A robot vacuum's pull-out bin has a water tank wrapped round its dust chamber. This part closes the tank, adds what volume the body allows, and carries the dust chamber's cover. From the robot's centre and the floor, with y to the rear, the polycarbonate tank's walls end at z = 53, within x = ±114 and a radius of about 163.5 mm. On the right, beyond a wall at x = -84.3, the bin has a dry bay for the pump; this part covers that too, and squeezes the dip tube's grommet, which stands 0.4 mm proud of that wall at y = 118.5. The bin leaves rearward under a rim at z = 70, and a lidar well stands over it from z = 58.5, ahead of y = 111 and from x = -49 to 66. The bin's own rear panel has a flange over the tank's edge, from z = 67.7 up and in to a radius of 159 mm. The bin hangs in the body by this part: the side walls of its bay end at z = 52.8, from x = ±114.5 to ±116.3, and two ribs at x = ±107.5, from y = 72 to 88, end over it at z = 55.3. The cover turns on 3 mm stubs at y = 68.6, z = 58, which end at x = ±90. They enter from below, and the bin then closes them in. The cover's sprung barb, from x = 2 to 7.8, reaches y = 130.8 with its upper face at z = 58.4. Water enters through a 14 mm plug at (70, 128.5), whose head stands 1.6 mm high. 60,000 are built a year.

Height is free behind and beside the lidar well. There I raise a dome to z = 67.4, which lies 0.3 mm under the rear panel's flange and passes 2.6 mm under the rim as the bin slides out; the plug's head passes 1 mm under it. The dome ends at x = -80, short of the pump's bay. Elsewhere the lid is a flat plate, 2 mm thick. As far back as y = 97 its side edges stand 2.1 mm out past the tank's walls, and carry the bin on the walls of its bay.

The material is smoked polycarbonate, the same as the tank, so that the two weld tightly and the water can be seen. A rib 1.5 mm deep drops inside the tank's rear wall and locates the lid for welding.

At the front, two blocks have slots 3.3 mm wide, open underneath. The cover's stubs are put in before the lid goes onto the bin, so no hinge pin is needed.

The latch's keeper stands behind the cover. Its sloped top pushes the barb forward as the cover shuts, and its ledge then overlaps the barb by 0.75 mm. That underside is the only undercut, and one slide forms it. The fill hole goes straight through the dome.

The model, in FreeCAD:

```python
"""Tank lid. Welded on."""

import math
import FreeCAD as App
import Part
from FreeCAD import Vector

WALL = 2
TALL_DRAFT = 0.6
SIDES = (1, -1)  # left, right
BIN_X = 113.5
BIN_R = 160
TANK_R = 164
BIN_TOP, DOME_TOP, DOME_X, DOME_Y, DOME_NOTCH = 53, 67.4, -80, 100, (26, 141)
LID_HINGE = (68.6, 58)
LID_FRONT = 69.2
LID_LAP = 3.4
STUB_D = 3
STUB_X = 90
LATCH_BARB = (2, 8)
LATCH_Y = (127.4, 129.8)
LATCH_Z = 58.4
CHAMBER = [(83, 60), (83, 103, 12), (38, 122.5, 40)]
FILL_AT = (70, 128.5)
FILL_D = 14
ALONG_X = App.Placement(Vector(0, 0, 0), App.Rotation(Vector(1, 1, 1), 120))  # sketches in y and z, drawn out along x


def tan(angle):
    return math.tan(math.radians(angle))


def mirrored(points):
    """The left half of an outline, closed by its mirror image."""
    return [*points, *[(-p[0], *p[1:]) for p in reversed(points) if p[0]]]


def outline(points, z=0, grow=0):
    """A polygon, counterclockwise, at height z; a third number rounds that corner. grow moves all sides outwards."""
    places = [Vector(p[0], p[1], z) for p in points]
    corners = []
    for i, p in enumerate(points):
        before = (places[i] - places[i - 1]).normalize()
        after = (places[(i + 1) % len(places)] - places[i]).normalize()
        corner = places[i] + (before + after).cross(Vector(0, 0, 1)) * (grow / (1 + before.dot(after)))
        if len(p) > 2 and p[2]:
            r, half = p[2] + grow, before.getAngle(after) / 2
            length = r * math.tan(half)
            middle = corner + (after - before).normalize() * (r / math.cos(half) - r)
            corners.append((corner - before * length, middle, corner + after * length))
        else:
            corners.append((corner,))
    edges = []
    for i, corner in enumerate(corners):
        if len(corner) > 1:
            edges.append(Part.Arc(*corner).toShape())
        edges.append(Part.LineSegment(corner[-1], corners[(i + 1) % len(corners)][0]).toShape())
    return Part.Wire(edges)


def rectangle(x, y, r=0):
    """x and y are (from, to), or one number for half of a centred width."""
    (x0, x1), (y0, y1) = (v if isinstance(v, tuple) else (-v, v) for v in (x, y))
    return [(x0, y0, r), (x1, y0, r), (x1, y1, r), (x0, y1, r)]


def prism(points, span, taper=0):
    """Draws an outline up over span = (from, to). It has its sizes at the start and narrows by taper; a negative taper widens it."""
    start, end = span
    if not taper:
        return Part.Face(outline(points, start)).extrude(Vector(0, 0, end - start))
    return Part.makeLoft([outline(points, start), outline(points, end, -(end - start) * tan(taper))], True, True)


def chamber_plan(grow, front):
    (x0, _), (x1, y1, r1), (x2, y2, r2) = CHAMBER
    return mirrored([(x0 + grow, front), (x1 + grow, y1 + 0.65 * grow, r1 + grow), (x2 + 0.2 * grow, y2 + grow, r2 + grow)])


def tank(inset, span, taper=0):
    """The tank's outline: round at the back, with a flat in the middle and its corners cut off."""
    r, height, base = TANK_R - inset, span[1] - span[0], Vector(0, 0, span[0])
    if taper:
        drum = Part.makeCone(r, r - height * tan(taper), height, base)
    else:
        drum = Part.makeCylinder(r, height, base)
    plan = mirrored([(127, 0), (127, 70 - 2.4 * inset), (90, 150 - 2.4 * inset), (90, BIN_R - inset)])
    return drum.common(prism(plan, span, taper))


def dome(inset, span):
    """The tank's upper room, behind the dust lid."""
    back = tank(0.3 + 1.65 * inset, span, TALL_DRAFT)
    back = back.common(prism(rectangle((DOME_X + inset, BIN_X - inset), (DOME_Y + inset, 200)), span, TALL_DRAFT))
    back = back.cut(prism(chamber_plan(LID_LAP + 1.6 + inset, 60), span, -TALL_DRAFT))
    notch = rectangle(DOME_NOTCH[0] + inset, (DOME_Y, DOME_NOTCH[1] + inset), 3 + inset)
    return back.cut(prism(notch, span, -TALL_DRAFT))


(y, z), top, r, edge = LID_HINGE, BIN_TOP + WALL, STUB_D / 2 + 0.15, CHAMBER[0][0] + LID_LAP + 0.3

lid = tank(0.3, (BIN_TOP, top)).common(prism(rectangle(BIN_X + 0.5, (LID_FRONT, 200)), (BIN_TOP, top)))
lid = lid.fuse(prism(rectangle(BIN_X + 2.6, (LID_FRONT, 97), 1), (BIN_TOP, top))).removeSplitter()
lid = lid.fuse(dome(0, (top, DOME_TOP))).removeSplitter()
lid = lid.cut(dome(WALL, (BIN_TOP - 1, DOME_TOP - WALL)))

span = (BIN_TOP - 1.5, BIN_TOP + 0.5)
rib = tank(2.3, span).cut(tank(3.5, span)).common(prism(rectangle(75, (DOME_Y, 200)), span))
lid = lid.fuse(rib).removeSplitter()
lid = lid.cut(prism(chamber_plan(0.4, 60), (BIN_TOP - 2, top + 1)))

for side in SIDES:
    x = tuple(sorted((side * edge, side * (STUB_X + 1.9))))
    lid = lid.fuse(prism(rectangle(x, (y - r - 1.5, y + r + 2.5)), (BIN_TOP, z + r + 1.5), TALL_DRAFT)).removeSplitter()
slot = prism([(y - r - 0.05, BIN_TOP - 1), (y + r + 0.05, BIN_TOP - 1), (y + r, z + r, r - 0.05), (y - r, z + r, r - 0.05)],
             (-STUB_X - 0.25, STUB_X + 0.25))
lid = lid.cut(slot.transformed(ALONG_X.toMatrix()))
lid = lid.cut(prism(rectangle(edge - 0.05, (60, LID_FRONT + 1.9)), (BIN_TOP - 1, top + 0.5)))

back = LATCH_Y[1] + 1.7  # the keeper of the dust lid's latch
keeper = prism([(back, top - 0.5), (back + 2.4, top - 0.5), (back + 2.3, LATCH_Z + 2.6), (back - 0.4, LATCH_Z + 2.6),
                (LATCH_Y[1] + 0.25, LATCH_Z + 0.7), (LATCH_Y[1] + 0.25, LATCH_Z + 0.05), (back, LATCH_Z + 0.05)],
               (LATCH_BARB[0] - 1, LATCH_BARB[1] + 1))
lid = lid.fuse(keeper.transformed(ALONG_X.toMatrix())).removeSplitter()
lid = lid.cut(Part.makeCylinder(FILL_D / 2, DOME_TOP + 1 - top, Vector(*FILL_AT, top)))

result = lid.removeSplitter()
Part.show(result)
```
